A nylon lever, 6 mm thick, turns the 3.99 mm steel shaft that tilts a drone's camera, and this piece joins the two. The lever's outer face is level with the shaft's end; its bore is 8.9 mm, with a 2.6 mm radial hole at mid thickness. The shaft has a flat 0.5 mm deep under the lever. A ball bearing's face lies 14.1 mm in from the shaft's end; its inner ring is 5.2 mm across, and the bearing must be kept from working out of its seat. Rod ends swing in the gap between lever and bearing, as near as 5.4 mm to the axis. The joint carries 0.24 N m in both directions, with vibration. 300 a year.

Nylon threads would not hold a set screw hard enough against the shaft's flat, so the thread goes into a steel collar inside the lever. Free-cutting steel turns cleanly and takes a small thread well.

The head is 9 mm across and 6 mm long, 0.1 mm larger than the lever's bore, so it presses in. A 0.4 mm chamfer leads it. Its wall is 2.5 mm and gives an M2.5 screw five and a half turns. The screw passes through the lever's radial hole as well, so it also keys the lever to the collar.

A neck 5.2 mm across and 8.1 mm long fills the gap to the bearing. It touches only the inner ring, so it keeps the bearing in place without rubbing on the outer one, and it stays clear of the rod ends. The bore is 4.02 mm, a close sliding fit on the shaft. Bore and outside are cut in one chucking, and the collar is blackened against rust.

CAD program (FreeCAD, mm):

```python
"""Lever collar. Holds the set screw's thread; its neck keeps the outer bearing in its seat.
z = 0 lies on the lever's inner face, and the shaft's end is at z = 6."""

import FreeCAD as App
import Part
from FreeCAD import Vector

BAR = 12
BAR_X = 80
MF84_LIP = 0.6
MF84_RING = 5.2
TRAY_L = 126
CHEEK_T = 2
LEVER_T = 6
COLLAR_D = 9
COLLAR_BORE = 4.02
LINK_W = 4.6
HORN_TOP = 16.6
TILT_SERVO = (73.5, 46, 22)
CHEEK_X = TRAY_L / 2 + CHEEK_T
LINK_X = TILT_SERVO[0] + HORN_TOP
SHAFT_L = LINK_X + LINK_W + LEVER_T - CHEEK_X
OUTBOARD = BAR_X + BAR / 2 + MF84_LIP - CHEEK_X  # the outer bearing's face, along the shaft
COLLAR_NECK = SHAFT_L - LEVER_T - OUTBOARD


bore, neck, rim = COLLAR_BORE / 2, MF84_RING / 2, COLLAR_D / 2
collar = Part.makeCylinder(rim, LEVER_T - 0.4, Vector(0, 0, 0.4))
collar = collar.fuse(Part.makeCone(rim - 0.4, rim, 0.4))
collar = collar.fuse(Part.makeCylinder(neck, COLLAR_NECK, Vector(0, 0, -COLLAR_NECK)))
collar = collar.removeSplitter()
collar = collar.cut(Part.makeCylinder(bore, COLLAR_NECK + LEVER_T + 2, Vector(0, 0, -COLLAR_NECK - 1)))
collar = collar.cut(Part.makeCylinder(1.25, rim + 1, Vector(0, 0, LEVER_T / 2), Vector(1, 0, 0)))

result = collar
Part.show(result)
```
